A wound ceramic resistor body needs a covering that insulates it, fixes its turns and carries off heat. All positions are from the body's centre.

What it covers:
- a 24 mm ceramic waist, 171 mm long, between 28 mm ends that stay bare;
- 52 turns of 0.9 × 0.4 mm ribbon at 2.9 mm pitch, between ±75.4;
- two live steel rings at ±80.75, 5.5 mm wide and about 25.6 mm across, each with 0.4 mm of ribbon on top;
- on each ring, a lug 1.6 mm thick rising from the axis, widening to 8.5 mm at 19 mm, with an M4 screw at 29 mm; and opposite it a tab ending at 18.5 mm.

Conditions: ribbon at 325 °C with peaks to 470 °C; 20 N sideways at the screw. The lug must be bare from 24 mm outward. Width limit 35 mm; an earthed panel lies 30 mm from the axis, and an earthed steel foot stands against each end, at ±91.5. The rings carry up to 380 V DC. The shop cannot lay a heat-proof layer under 2 mm, and there is no money for moulds. Output is 20,000 a year.

Peaks of 470 °C call for a mineral cement, good for 600 °C. It is flowed over the turning element in layers and baked, so no mould is needed and the shape is what flowing leaves.

Over the winding it is 29.4 mm across, 2.3 mm above the ribbon. It sinks 0.2 mm between turns, giving shallow ribs, and fills the 2 mm gaps so that turns cannot creep together.

Over each ring it swells to a collar 30.4 mm across and 9.5 mm wide. That leaves about 2 mm over the ribbon's end and 2 mm beyond each edge of the ring, up to the waist's shoulder.

The collar runs out along lug and tab to 20.5 mm, 5.6 mm thick. This buries the tab by 2 mm and braces the lug's root against the sideways pull, while the screw area stays bare. The lug's wide part has only 0.5 mm of cement at its edges, just before it emerges. Collar edges are rounded to 0.8 mm and the tips to 1.5.

CAD program (CadQuery, mm):

```python
"""Coat."""

import math

import cadquery as cq

TUBE_D = 28
TUBE_L = 182
WAIST_D, WAIST_L = 24, 171  # sunk, so that the thick cement lies nearly flush with the ends
SHOULDER_R = 0.5
TUBE_R, WAIST_R = TUBE_D / 2, WAIST_D / 2
BAND_T, BAND_W, BAND_BEND_R, BAND_CORNER_R = 0.8, 5.5, 0.8, 0.6
BAND_GRIP = 0.2  # on the radius, more than the fired tube strays: the electrodes draw each band tight
LUG_W, LUG_H = 8.5, 29
NECK_H, TAB_H = 19, 18.5
BAND_R = WAIST_R - BAND_GRIP
COVER = 2  # the thinnest that cement can be poured; lug roots and tabs come out thicker
COAT_R, COLLAR_R, COLLAR_EDGE_R = 14.7, 15.2, 0.8  # over the winding, and over the bands
COAT_H, COAT_TIP_R = 20.5, 1.5  # where it ends on the lugs
VALLEY_W, VALLEY_H, RIB_R = 1.6, 0.2, 3  # where it sinks between the turns, and the ribs' round flanks
BED = 0.04  # the ribbon is cut out this much thicker on its inner side, so that it merges with tube and ring
BAND_Z = (WAIST_L - BAND_W) / 2 - COVER  # its edge is 8 from the foot; 400 V asks 6.3 of creepage
TURNS, PITCH = 52, 2.9
RIBBON_W, RIBBON_T = 0.9, 0.4
RAMP_R, LAP_ARC = 5, 90  # each end climbs, then runs aslant to the middle of its band
WIND_R = WAIST_R + RIBBON_T / 2
WELD_R = BAND_R + BAND_T + RIBBON_T / 2
WIND_END = TURNS * PITCH / 2
RAMP_L = math.sqrt((WELD_R - RAMP_R) ** 2 - (WIND_R - RAMP_R) ** 2)
RAMP_ARC = math.degrees(math.acos((WIND_R - RAMP_R) / (WELD_R - RAMP_R)))
LAP_PITCH = (BAND_Z - WIND_END) * 360 / LAP_ARC


def both_ends(piece, z):
    top = piece.translate((0, 0, z))
    return top.union(top.rotate((0, 0, 0), (1, 0, 0), 180))


def tube_outside():
    return (
        cq.Workplane("YZ")
        .moveTo(0, -TUBE_L / 2)
        .lineTo(TUBE_R, -TUBE_L / 2)
        .lineTo(TUBE_R, -WAIST_L / 2)
        .lineTo(WAIST_R + SHOULDER_R, -WAIST_L / 2)
        .tangentArcPoint((WAIST_R, -WAIST_L / 2 + SHOULDER_R), relative=False)
        .lineTo(WAIST_R, WAIST_L / 2 - SHOULDER_R)
        .tangentArcPoint((WAIST_R + SHOULDER_R, WAIST_L / 2), relative=False)
        .lineTo(TUBE_R, WAIST_L / 2)
        .lineTo(TUBE_R, TUBE_L / 2)
        .lineTo(0, TUBE_L / 2)
        .close()
        .revolve(360, (0, 0), (0, 1))
    )


def turns(section, radius, count, pitch=PITCH):
    """`count` left-hand turns of a section, upward from z = 0."""
    turn = cq.Wire.makeHelix(pitch, pitch * min(count, 1), radius, lefthand=True).Edges()[0]
    path = cq.Wire.assembleEdges(
        [turn.moved(cq.Location((0, 0, i * pitch))) for i in range(math.ceil(count))]
    )
    return section.sweep(path, isFrenet=True, transition="transformed")


def make_winding(bed=0):
    def ribbon(radius):
        return cq.Workplane("XZ", origin=(radius - bed / 2, 0, 0)).rect(RIBBON_T + bed, RIBBON_W)

    lap = turns(ribbon(WELD_R), WELD_R, LAP_ARC / 360, LAP_PITCH)
    coil = turns(ribbon(WIND_R), WIND_R, TURNS)
    ramp_arc = math.radians(RAMP_ARC)
    ramp = (
        cq.Workplane("XY")
        .moveTo(WIND_R, 0)
        .lineTo(WIND_R, -RAMP_L)
        .tangentArcPoint((WELD_R * math.cos(ramp_arc), -WELD_R * math.sin(ramp_arc)), relative=False)
        .wire()
    )
    end = ribbon(WIND_R).sweep(ramp).union(lap.rotate((0, 0, 0), (0, 0, 1), -RAMP_ARC))
    return coil.translate((0, 0, -WIND_END)).union(both_ends(end, WIND_END))


def make_collar(radius, cover, width):
    """Ring, lug root and tab of a whole band, with `cover` over lug root and tab."""
    return (
        cq.Workplane("XY")
        .cylinder(width, radius)
        .union(
            cq.Workplane("XY", origin=(-COAT_H, 0, 0)).box(
                COAT_H + TAB_H + cover, 2 * (BAND_T + cover), width, centered=(False, True, True)
            )
        )
        .edges("|Z")
        .edges(cq.selectors.BoxSelector((-radius, -radius, -width), (radius, radius, width)))
        .fillet(BAND_BEND_R)
    )


def coat_inside():
    """Tube, bands and ribbon as one solid; the clefts at the bands' roots stay empty"""
    lug = cq.Workplane("XY", origin=(-LUG_H, 0, 0)).box(
        LUG_H - NECK_H, 2 * BAND_T, LUG_W, centered=(False, True, True)
    )
    band = (
        make_collar(BAND_R + BAND_T, 0, BAND_W)
        .union(lug)
        .edges("|Y")
        .edges(cq.selectors.BoxSelector((-NECK_H - 0.1, -1, -LUG_W), (-NECK_H + 0.1, 1, LUG_W)))
        .fillet(BAND_CORNER_R)
    )
    return tube_outside().union(both_ends(band, BAND_Z)).union(make_winding(BED))


valley = (
    cq.Workplane("XZ", origin=(COAT_R, 0, 0))
    .moveTo(-VALLEY_H, 0)
    .radiusArc((VALLEY_H / 5, VALLEY_W / 2), -RIB_R)
    .lineTo(2 * VALLEY_H, 0)
    .lineTo(VALLEY_H / 5, -VALLEY_W / 2)
    .radiusArc((-VALLEY_H, 0), -RIB_R)
    .close()
)
valleys = turns(valley, COAT_R, TURNS - 1)

collar = make_collar(COLLAR_R, COVER, BAND_W + 2 * COVER)
collar = collar.edges("|Z").edges("<X or >X").fillet(COAT_TIP_R)
collar = collar.faces("|Z").edges().fillet(COLLAR_EDGE_R)

coat = (
    cq.Workplane("XY")
    .cylinder(2 * BAND_Z, COAT_R)
    .rotate((0, 0, 0), (0, 0, 1), 90)
    .cut(valleys.translate((0, 0, PITCH / 2 - WIND_END)))
    .union(both_ends(collar, BAND_Z))
    .cut(coat_inside())
)

result = coat
```
